This piece ties a 285 kg robot arm to a concrete floor. Positions are from the arm's vertical axis, x forward.

- The arm's foot is 368 × 470 mm. Four M16 bolts at x ±148, y ±160 reach 19 mm below it and are tightened to 200 N m.
- Two 12 mm dowels at x 0, y ±205 locate the foot, so that an arm can be exchanged.
- It is held by bonded M16 anchors, set in holes drilled on site. Their nuts must be reachable with the arm in place.
- Overturning moment: 3,000 N m peak, in any direction.
- Moment about the vertical: 8.5 kN m, once, if the arm runs into its end stop.
- It may cover 650 mm front to back and 850 mm across.
- Oily press shop; people handle and step on it.
- 300 a year.

The bolts need threads, and nobody can reach under the plate to hold a nut. I tap a 20 mm S235 plate right through. At 200 N m a bolt pulls about 62 kN; over some 810 mm² of thread that is 77 MPa, against about 130 in shear for S235 of this thickness. At half the thickness the threads would yield.

The plate is 560 × 750 mm. Four anchors stand 470 mm apart front to back and 680 across, well outside the foot. Across the shorter distance, 3,000 N m pulls 3,000/(2 × 0.47) = 3.2 kN on each. Their holes are 20 mm, which forgives 2 mm of drilling error either way.

In an end-stop crash, bolt friction holds 4 × 62 × 0.15 × 0.218 = 8.1 kN m, and the dowels take the rest.

The outline and anchor holes are laser cut. Threads and dowel holes are made in a jig, the top edges are broken on the mill, and the plate is painted.

The part in CadQuery (millimetres):

```python
"""Floor plate."""

import cadquery as cq


def grid(us, vs):
    return [(u, v) for u in us for v in vs]


def span(limits):
    return limits[1] - limits[0]


def middle(limits):
    return (limits[0] + limits[1]) / 2


PLATE_X, PLATE_WIDTH, PLATE_T, PLATE_CORNER = (-230, 330), 750, 20, 12
ANCHORS = grid((-185, 285), (-340, 340))
ANCHOR_SIZE = 16
BASE_BOLTS = grid((-148, 148), (-160, 160))
BASE_BOLT_SIZE = 16
DOWELS = grid((0,), (-205, 205))
DOWEL_D = 12


def floor_plate_blank():
    return (
        cq.Workplane("XY")
        .center(middle(PLATE_X), 0)
        .rect(span(PLATE_X), PLATE_WIDTH)
        .extrude(PLATE_T)
        .edges("|Z")
        .fillet(PLATE_CORNER)
    )


# The threads that the screws go into are cut at their major diameter.
result = (
    floor_plate_blank()
    .faces(">Z")
    .workplane(origin=(0, 0, PLATE_T))
    .pushPoints(ANCHORS)
    .hole(ANCHOR_SIZE + 4)
    .pushPoints(BASE_BOLTS)
    .hole(BASE_BOLT_SIZE)
    .pushPoints(DOWELS)
    .hole(DOWEL_D)
)
```
